Where a flexible sheath ends on a powered glove, a small end piece must hold it and let two 0.6 mm braided lines fan out smoothly, at up to about 65° from the axis. Taking its nose as datum, it sits in a nylon socket whose bore is 4.7 mm, widening to 5.0 at the rear face, 7 mm behind the nose; the socket ends 0.5 mm short of the nose, and behind its rear face there is room 6.1 mm across. The sheath is a nylon tube 3 mm outside and 1.5 mm inside, which comes in from the rear and pushes forward with up to 56 N. The lines slide at every stroke and must not touch the nylon; 900 pieces a year.

Everything here is round and small, and 900 a year suits bar turning. Free-cutting brass takes a smooth mouth and is harder than the nylon socket that the line must avoid.

The body is 4.4 mm across and 8 mm long, an easy fit in the 4.7 mm bore. A 5.8 mm collar, 1 mm thick, rests on the socket's rear face: 56 N on the ring outside 5.0 mm, or 6.8 mm², is about 8 MPa on the nylon.

The sheath is pressed 5.5 mm deep into a 2.9 mm seat. Beyond it the hole is 1.8 mm, wider than the sheath's own bore, so no brass edge stands in the lines' way. The mouth opens in two cones, about 30° and 60° from the axis, to 3.6 mm at the nose, so even a strand leaving at 65° turns in smaller steps. Tumbling then rounds and polishes the edges.

The part in CadQuery (millimetres):

```python
"""Ferrule."""

import cadquery as cq

SHEATH_SEAT, SHEATH_WAY = 2.9, 1.8  # a sheath is a push fit in its brass ends, whose holes are wider than its bore
FERRULE_D, FERRULE_L, FERRULE_DEEP, COLLAR_D, COLLAR_T = 4.4, 8, 5.5, 5.8, 1  # its collar takes the sheath's push
BELL = ((0.9, 1.1), (1.4, 0.23), (1.8, 0))
LEAD_IN = 0.3


def turned(outline):
    """A round piece from its outline of radius, z."""
    return cq.Workplane("XZ").polyline(outline).close().revolve(360, (0, 0), (0, 1))


r, collar, seat, floor = FERRULE_D / 2, COLLAR_D / 2, SHEATH_SEAT / 2, FERRULE_L - FERRULE_DEEP

result = turned([*BELL, (r - LEAD_IN / 2, 0), (r, LEAD_IN / 2), (r, FERRULE_L - COLLAR_T), (collar, FERRULE_L - COLLAR_T), (collar, FERRULE_L),
               (seat + 0.2, FERRULE_L), (seat, FERRULE_L - 0.2), (seat, floor), (SHEATH_WAY / 2, floor)])
```
